Please design the guide for the lowest shaft of an upright process valve. The shaft is polished stainless steel, 54.9 mm in diameter, and slides up 32 mm and down 6 mm, about 20 times a day.

The guide lives in a steel pocket 59 mm in diameter and 10 mm long, closed by a flat steel face at each end; one end is open during assembly. The steel on either side is bored 55.5 mm, and the shaft must never touch it. Side load is small, since the shaft is guided higher up as well.

A seal above keeps product out, but drips and wash water reach the guide, and no grease can be relied on. It has to run free from -20 °C, in an unheated hall, to 140 °C during steaming.

Running wet and ungreased on polished steel from -20 to 140 °C points to PTFE, turned from tube. Its weakness is thermal movement, and that sets the sizes.

**Cold.** Against steel, PTFE shrinks by roughly 0.00011 per degree. From 20 to -20 °C the bore loses 55 x 40 x 0.00011 = 0.24 mm. It is therefore bored 55.2 mm, 0.3 mm over the shaft, and still has about 0.06 mm left.

**Hot.** At 140 °C the ring wants to grow by about 2.4 mm round its circumference (π x 57 x 120 x 0.00011). A 3 mm slit takes that up, so the bush does not close on the shaft. It also lets the bush be squeezed into the pocket.

The outside is 58.9 mm and the length 9.8 mm, for a sliding fit. All play added, the shaft can move 0.2 mm off centre, which keeps it clear of the steel 0.3 mm away.

The model, in CadQuery:

```python
"""Balancer bush."""

import cadquery as cq

FIT = 0.1
BALANCER_D = 55
BUSH_WALL = 2
BUSH_L = 10
BUSH_SLIT = 3
BALANCER_PLAY = 0.3

shaft = BALANCER_D
play = BALANCER_PLAY
pocket = BUSH_L

bush = (
    cq.Workplane("XY")
    .circle((shaft + 2 * BUSH_WALL - FIT) / 2)
    .circle((shaft - FIT + play) / 2)
    .extrude(pocket - 2 * FIT)
    .cut(cq.Workplane("XY").box(BUSH_SLIT, shaft, pocket, centered=(True, False, False)))
)

result = bush
```
